In a drone's rotor motor, this part keeps the inner rings of two 6003 bearings (17 x 35 x 10 mm) exactly 18 mm apart while an M6 screw, taken as pulling 8 kN, clamps the whole stack on the 17 mm shaft. It turns with the shaft at up to 2,700 rpm inside a fixed outer spacer of 30 mm bore, which can itself sit 0.1 mm off centre in its seat, and the bearings' inner rings are 22.8 mm across at their shoulders. Bearings and both spacers are in place before the shaft, which has a 0.5 mm lead chamfer, is pushed through blind; 16,000 are needed a year.

The clamp force sets the section. A sleeve 22 mm outside with a 17.2 mm bore has 148 mm², so 8 kN gives 54 MPa, which 6061-T6 carries easily. At 22 mm it also stays on the inner rings' faces.

The harder question is the blind assembly. A plain sleeve could drop 4 mm off centre inside the 30 mm bore and block the shaft. So I leave a collar, 29.5 mm across and 2 mm long, near one end. It lets the sleeve sit at most 0.25 mm off the outer spacer's centre, so 0.35 mm off the shaft's, and the shaft's chamfer picks that up. Once the shaft is in, the sleeve can shift only 0.1 mm on it. With the outer spacer 0.1 mm off the other way, 0.05 mm is still left between the turning collar and the fixed spacer, so the collar's 29.5 mm is an upper limit.

Everything is round, so it is turned from tube, reamed and parted in one chucking, which keeps the bore true to the collar.

The model, in build123d:

```python
"""Shaft spacer."""

import math
from build123d import *

def tan(degrees):
    return math.tan(math.radians(degrees))


Z = Vector(0, 0, 1)
MAIN_BEARING, BEARING_Z = (17, 35, 10), (3, 31)  # 6003
SPACER_L = BEARING_Z[1] - BEARING_Z[0] - MAIN_BEARING[2]
SPACER_BORE = 30
SHAFT_SPACER_BORE = MAIN_BEARING[0] + 0.2
RETAINER_D = 22
COLLAR_D, COLLAR_Z, COLLAR_L = SPACER_BORE - 0.5, 3, 2  # keeps the shaft spacer in line until the shaft is in


def post(foot, d, length, draft=0, way=Z, mode=Mode.ADD):
    """A round boss that narrows from its foot by the draft."""
    plane = Plane(foot, z_dir=way)
    add(Solid.make_cone(d / 2, d / 2 - length * tan(draft), length, plane) if draft else Solid.make_cylinder(d / 2, length, plane), mode=mode)


def bore(mouth, d, depth, draft=0, way=-Z):
    post(mouth, d, depth, draft, way, Mode.SUBTRACT)


with BuildPart() as spacer:
    post((0, 0, 0), RETAINER_D, SPACER_L)
    post((0, 0, COLLAR_Z), COLLAR_D, COLLAR_L)
    bore((0, 0, SPACER_L), SHAFT_SPACER_BORE, SPACER_L)

result = spacer.part
```
